In a wafer-handling turret, three posts carry a deck 37 mm above the base; the deck holds the spindle's upper bearing and the base its lower one, so this post, at the front right, must bring the deck back to the same place whenever it is refitted, while a dowel in the rear post keeps the deck from turning about this one. Measured from the turret's axis on the base's top face, the deck's corner above it is bounded by x = 8 and 55 and by y = −96 at the front, with about 5 mm cut off its outer corner; a fin on the index wheel sweeps a radius of 58.5 mm, and a sensor bracket stands left of x = 3. In a jam the drive may push the deck sideways with an estimated 300 N, the air is clean and at 20 to 25 °C, and 60 posts are made a year.

What matters here is place, not strength: 300 N is little for any solid block, but the two bearings must stay in line. The post is therefore a plain block of 6061, 47 × 34 × 37 mm, milled and anodised.

Its outline follows the deck's corner, including the cut one. The inner corner lies at √(8² + 62²) = 62.5 mm from the turret's axis and so clears the fin by 4 mm.

Two M5 threads in each end take screws from the base and from the deck. Two 4 mm dowels, 28 mm apart, place the foot. One enters a reamed hole; the other enters a slot 4.01 mm wide and 5 mm long that points at the first. The slot stops the post from turning, yet a small error in the dowels' distance cannot jam it. A reamed hole in the top holds the dowel that places the deck.

The model, in CadQuery:

```python
"""Right post."""

import cadquery as cq

UP = 1
DOWN = -1
SCREW_D = 5
PITCH = 0.8
DOWEL_D = 4
DOWEL_LENGTH = 12
LOCATE = 0.01
BASE_THICK = 15
BASE_FRONT = -96
DECK_Z = (37, 50)
DECK_X = (-50, 55)
GATE_X = (-19, 8)
POST_FACE = 62
RIGHT_FRONT = [(GATE_X[1], BASE_FRONT), (50, BASE_FRONT), (DECK_X[1], -91)]
RIGHT_POST = [*RIGHT_FRONT, (DECK_X[1], -POST_FACE), (GATE_X[1], -POST_FACE)]
DECK_SCREWS = [(x, y, DECK_Z[1] - 5.5) for x, y in [(16, -71), (47.5, -71)]]
FOOT_SCREWS = [(x, y, 5.5 - BASE_THICK) for x, y in [(21, -71), (42, -72)]]
BASE_DOWELS = [(x, y, -7) for x, y in [(18, -87), (46, -87)]]
DECK_DOWEL = (23, -87, DECK_Z[0] - 7)
DOWEL_SLOT = 1  # a dowel's slot is so much longer than it is wide


def drill(body, starts, way, d, depth):
    holes = cq.Workplane("XY").pushPoints(starts).circle(d / 2).extrude(way * depth)
    return body.cut(holes)


def tap(body, seats, way, length):
    """Tapped holes: the thread runs 1.5 pitches past the screw's tip, and the drill 3 more."""
    body = drill(body, seats, way, SCREW_D, length + 1.5 * PITCH)
    return drill(body, seats, way, SCREW_D - PITCH, length + 4.5 * PITCH)


def ream(body, seat):
    """Reamed holes H7, 1 longer than the dowel at each end; the drill goes 1.5 further."""
    x, y, z = seat
    for d, past in ((DOWEL_D, 1), (DOWEL_D - 0.2, 2.5)):
        body = drill(body, [(x, y, z - past)], UP, d, DOWEL_LENGTH + 2 * past)
    return body


def dowel_slot(body, seat, past=1):
    """A slot that points at the seat which locates the piece: its dowel keeps the piece from turning, and their distance is free."""
    x, y, z = seat
    width = DOWEL_D + LOCATE
    slot = (
        cq.Workplane("XY", origin=(x, y, z - past))
        .slot2D(DOWEL_SLOT + width, width)
        .extrude(DOWEL_LENGTH + 2 * past)
    )
    return body.cut(slot)


post = cq.Workplane("XY").polyline(RIGHT_POST).close().extrude(DECK_Z[0])
post = tap(post, FOOT_SCREWS, UP, 20)
post = tap(post, DECK_SCREWS, DOWN, 16)

# The seats of a piece that is set down on two dowels.
post = ream(post, BASE_DOWELS[0])
post = dowel_slot(post, BASE_DOWELS[1])
post = ream(post, DECK_DOWEL)

result = post
```
